- Turns a whisk's head as the handle is pushed 80 mm: two turns, right-hand, 40 mm lead. Datum: the inside face of the handle's top cap, depths downward.
- Anchor: a pocket 7.2 × 1.1 mm and 3 mm deep, then a slot 3.7 × 1.1 mm through to 6.2 mm. The strip must not drop or lift in it.
- Cup below: 4.4 mm hole, touching the anchor at the end of the stroke.
- Nut: slotted, with its waist at 92.2 mm at rest. Push flanks extend 4.5 mm above the waist and return flanks 4.5 mm below.
- Hollow shaft under the nut: 4.2 mm bore.
- Blocked head: 95 N thrust and 300 N mm.
- It enters the nut blind at assembly.
- Splashes, 70 °C. Quantity: 300,000 a year.

Flat stainless spring strip, 3.5 × 1 mm, is blanked with its head and point in one stroke. Its corners sweep 3.64 mm, inside the 4.2 mm bore. At 300 N mm the shear stress is 300 / (0.275 × 3.5 × 1²) = 310 MPa, which half-hard 301 bears.

A twisted strip would not pass the anchor's slot. So it goes in flat up to its 7 × 3 mm head, a small lug is staked out under the anchor, and only then is it twisted. Flat lengths of 5 mm under the anchor and 19.8 mm at the bottom serve the jaws.

The twist is 81 mm long, the stroke plus 1 mm. The price is that the loaded flank in the nut falls from 4.5 to 1 mm over the last 3.5 mm of a push.

The total length is 112 mm. The last 4 mm taper to 1.5 mm wide, to find the nut's slot.

The part in FreeCAD (millimetres):

```python
"""Spiral wire. As set: one flat strip, pushed through the anchor up to its head, staked under the boss, then gripped by its flat ends and twisted."""

import FreeCAD as App
import Part
from FreeCAD import Vector

LENGTH = 344
STROKE, LEAD = 80, 40
HANDLE_L = 137
TOP_SHEET = 0.8
HANDLE_Z = LENGTH - HANDLE_L
BUSH_L = 32
SOCKET_L = 7.5
FLANK_H = 4.5
NUT_Z = HANDLE_Z + BUSH_L
WAIST_H = SOCKET_L + FLANK_H
NUT_H = WAIST_H + FLANK_H
ANCHOR_WEB = 3
CUP_FLOOR = 1.5
ANCHOR_Z = LENGTH - TOP_SHEET - ANCHOR_WEB  # underside of the anchor's web
CUP_Z = NUT_Z + NUT_H + CUP_FLOOR  # top of the thrust cup
BOSS_L = ANCHOR_Z - CUP_Z - STROKE  # the boss meets the cup at the end of the stroke
ROD_W, ROD_T, ROD_L = 3.5, 1, 112
ROD_POINT, ROD_END = 4, 1.5  # length and end width of the point that finds the nut's slot
TEE_W, TEE_H = 7, 3  # its T-shaped head
LUG_W, LUG_L, LUG_H = 1.5, 1.2, 0.4  # staked under the anchor's boss
TWIST_L = STROKE + 1  # above and below the twist the strip stays flat, and passes straight into the nut's slot
ROD_TWIST = 360 * TWIST_L / LEAD
ROD_Z = ANCHOR_Z + ANCHOR_WEB
ROD_FLAT = ROD_Z - TWIST_L - NUT_Z - WAIST_H  # at rest the twist begins at the nut's waist

head = (
    Part.makeBox(TEE_W, ROD_T, TEE_H, Vector(-TEE_W / 2, -ROD_T / 2, -TEE_H))
    .fuse(Part.makeBox(ROD_W, ROD_T, ROD_FLAT, Vector(-ROD_W / 2, -ROD_T / 2, -ROD_FLAT)))
    .removeSplitter()
)

section = Part.makePolygon([
    Vector(-ROD_W / 2, -ROD_T / 2, -ROD_FLAT),
    Vector(ROD_W / 2, -ROD_T / 2, -ROD_FLAT),
    Vector(ROD_W / 2, ROD_T / 2, -ROD_FLAT),
    Vector(-ROD_W / 2, ROD_T / 2, -ROD_FLAT),
    Vector(-ROD_W / 2, -ROD_T / 2, -ROD_FLAT),
])
spine = Part.makePolygon([Vector(0, 0, -ROD_FLAT), Vector(0, 0, -ROD_FLAT - TWIST_L)])
helix = Part.makeHelix(LEAD, TWIST_L, 1)
helix.Placement = App.Placement(Vector(0, 0, -ROD_FLAT), App.Rotation(Vector(1, 0, 0), 180))
sweep = Part.BRepOffsetAPI.MakePipeShell(spine)
sweep.setAuxiliarySpine(Part.Wire(helix.Edges), True, 0)
sweep.add(section)
sweep.build()
sweep.makeSolid()
twist = sweep.shape()

outline = [
    (ROD_W / 2, -ROD_FLAT - TWIST_L),
    (ROD_W / 2, ROD_POINT - ROD_L),
    (ROD_END / 2, -ROD_L),
    (-ROD_END / 2, -ROD_L),
    (-ROD_W / 2, ROD_POINT - ROD_L),
    (-ROD_W / 2, -ROD_FLAT - TWIST_L),
]
tail = Part.Face(Part.makePolygon([Vector(x, -ROD_T / 2, z) for x, z in outline + outline[:1]]))
tail = tail.extrude(Vector(0, ROD_T, 0))
tail.rotate(Vector(0, 0, 0), Vector(0, 0, 1), -ROD_TWIST)

lug = Part.makeBox(
    LUG_W, LUG_H, LUG_L, Vector(-LUG_W / 2, 0, -ANCHOR_WEB - BOSS_L - LUG_L)
)

result = (
    head.fuse(twist)
    .fuse(tail)
    .fuse(lug.translated(Vector(0, ROD_T / 2, 0)))
    .cut(lug.translated(Vector(0, -ROD_T / 2, 0)))
)
Part.show(result)
```
